Two rails tie the load mounts of a transport robot across its front and rear, 1,200 a year. Each is welded between two 30 mm square steel blocks whose facing sides are 380 mm apart, and a loose cover plate lies on its top face. A person may lean on that plate with 300 N, in the worst case all at mid-span. On the front rail a bracket for sockets bears against the rear face, held by two M4 screws 121 and 171 mm left of the middle and 15 mm below the top. The bracket holds the nuts, so the screws come from the front; their heads are 7.6 mm across. One piece should serve both places.

A straight member between two blocks needs only a saw cut, so I take 25 x 25 x 2 mm square tube in S235, 380 mm long. It welds well, and its flat top carries the plate.

With 300 N at mid-span the moment is 300 x 380/4 = 28,500 N mm. The tube's section modulus is about 1,230 mm³, which gives 23 MPa, and it sags by about 0.1 mm.

Each bracket screw passes a 4.5 mm hole in the rear wall. The front wall has an 8.5 mm hole in line with it, so that head and key go through and the screw clamps one wall only; through both walls it would squeeze the tube. The same holes let gas out while the ends are welded shut. The rear rail has them too, which keeps it to one piece.

The model, in CadQuery:

```python
"""Cross rail. The origin is the middle of the tube, which runs along Z: +Z is the robot's left, +X its rear, +Y up."""

import cadquery as cq

HEIGHT = 352
WALL = 3
PLATFORM_Z = HEIGHT - 1
MOUNT_X = 205
PANEL_OPENINGS = [(146, -277, 78, 38), (169, -135, 38, 66)]  # x, y, width, length
SHEET = 2
PLATE = 3
TUBE, TUBE_WALL, TUBE_R, VENT, ACCESS = 25, 2, 3, 4.5, 8.5
TOP_PLATE_Z = PLATFORM_Z - WALL - PLATE
RAIL_Z = TOP_PLATE_Z - TUBE / 2
MOUNT = 30
SOCKET_H, LATCH_H = 6, 6
PANEL_Z = PLATFORM_Z - SOCKET_H - LATCH_H + SHEET  # top of the socket bracket; from its underside, socket and latch reach up to PLATFORM_Z
PANEL_SCREW_Z, PANEL_SCREW_PITCH = PANEL_Z - 11, 50

CROSS_RAIL_LENGTH = 2 * MOUNT_X - MOUNT
CROSS_RAIL_HOLES = [(PANEL_SCREW_Z - RAIL_Z, PANEL_OPENINGS[0][0] + s * PANEL_SCREW_PITCH / 2) for s in (1, -1)]


def rounded_bar(size, radius):
    return cq.Workplane("XY").box(size, size, CROSS_RAIL_LENGTH).edges("|Z").fillet(radius)


holes = cq.Workplane("YZ").pushPoints(CROSS_RAIL_HOLES)

member = (
    rounded_bar(TUBE, TUBE_R)
    .cut(rounded_bar(TUBE - 2 * TUBE_WALL, TUBE_R - TUBE_WALL))
    .cut(holes.circle(VENT / 2).extrude(TUBE, both=True))
    .cut(cq.Workplane("YZ").pushPoints(CROSS_RAIL_HOLES).circle(ACCESS / 2).extrude(-TUBE))
)

result = member
```
